This piece keeps a motor coil off the iron along one side of a stator tooth; there are two to a tooth. The motor runs on 230 V, and the winding gets well hotter than the 95 °C frame.

Take distances along the tooth from the motor's axis. The tooth flank is 3.3 mm from the tooth's middle and runs from 23.2 to 32.6. At the inner end the shoe slopes off at 45° for 2.3 mm. At the outer end the yoke turns off square, for 5.4 mm to the joint with the next tooth. Tape will cover that joint. The iron's inside corners, where the flank meets shoe and yoke, are rounded to a radius of 0.5 mm.

The stack is 44 long. Plastic end caps continue the tooth's outline for 3 mm at both ends. From copper round the film's end to the iron we need 2.5 mm of creepage. The coil, wound tight over the liner, allows it 0.3 mm at most. Make 240,000 a year.

With 0.3 mm to spare, only a film will do. PPSU stays firm to about 200 °C, forms hot, and at 0.25 mm is tough enough to have wire wound over it. It is drawn over a heated rib with the slot's section and trimmed, so it keeps its creases and lies in place before the coil holds it.

The film follows shoe, flank and yoke with two creases of 0.5 radius. The leg on the shoe is 2.7 long and stands 0.4 past the iron's edge, where wire could otherwise touch. The leg on the yoke is 5.2, which stops just short of the joint, so the next tooth's liner does not collide with it.

It is 48.6 long and stands 2.3 out of the stack at each end, lapping the end caps. Creepage is then 2.3 plus the film's own 0.25, just over 2.5. The piece is the same from end to end, so one shape fits both sides of the tooth.

The model, in CadQuery:

```python
"""Slot liner."""

import math
import cadquery as cq

STACK_L = 44
TOOTH_W = 6.6
SHOE_ROOT = 23.2
YOKE_ROOT = 32.6
SLOT_R = 0.5
LINER_T, LINER_LAP, LINER_SHOE_LEG, LINER_YOKE_LEG = 0.25, 2.3, 2.7, 5.2  # the liner stands out of the stack at both ends, which makes 2.5 of creepage from copper to iron
LINER_L = STACK_L + 2 * LINER_LAP


def polar(radius, degrees):
    return radius * math.cos(math.radians(degrees)), radius * math.sin(math.radians(degrees))


def liner_line():
    """Over shoe, tooth and yoke, nearly to the middle of the slot."""
    y, (run, rise) = TOOTH_W / 2, polar(LINER_SHOE_LEG, 135)
    return [(SHOE_ROOT + run, y + rise), (SHOE_ROOT, y), (YOKE_ROOT, y), (YOKE_ROOT, y + LINER_YOKE_LEG)]


corners = liner_line()
thick = LINER_T
long = LINER_L

# the face towards the copper, from the yoke back to the shoe
shoe_tip, shoe, yoke, yoke_tip = corners
dx, dy = polar(thick, 45)
inner = [
    (yoke_tip[0] - thick, yoke_tip[1]),
    (yoke[0] - thick, yoke[1] + thick),
    (shoe[0] + thick * math.tan(math.radians(22.5)), shoe[1] + thick),
    (shoe_tip[0] + dx, shoe_tip[1] + dy),
]


def bends(a, b):
    """The two long edges through these corners."""
    return cq.selectors.NearestToPointSelector((*a, 0)) + cq.selectors.NearestToPointSelector((*b, 0))


result = (
    cq.Workplane("XY")
    .workplane(offset=-long / 2)
    .polyline(corners + inner)
    .close()
    .extrude(long)
    .edges(bends(inner[1], inner[2]))
    .fillet(SLOT_R - thick)
    .edges(bends(shoe, yoke))
    .fillet(SLOT_R)
)
```
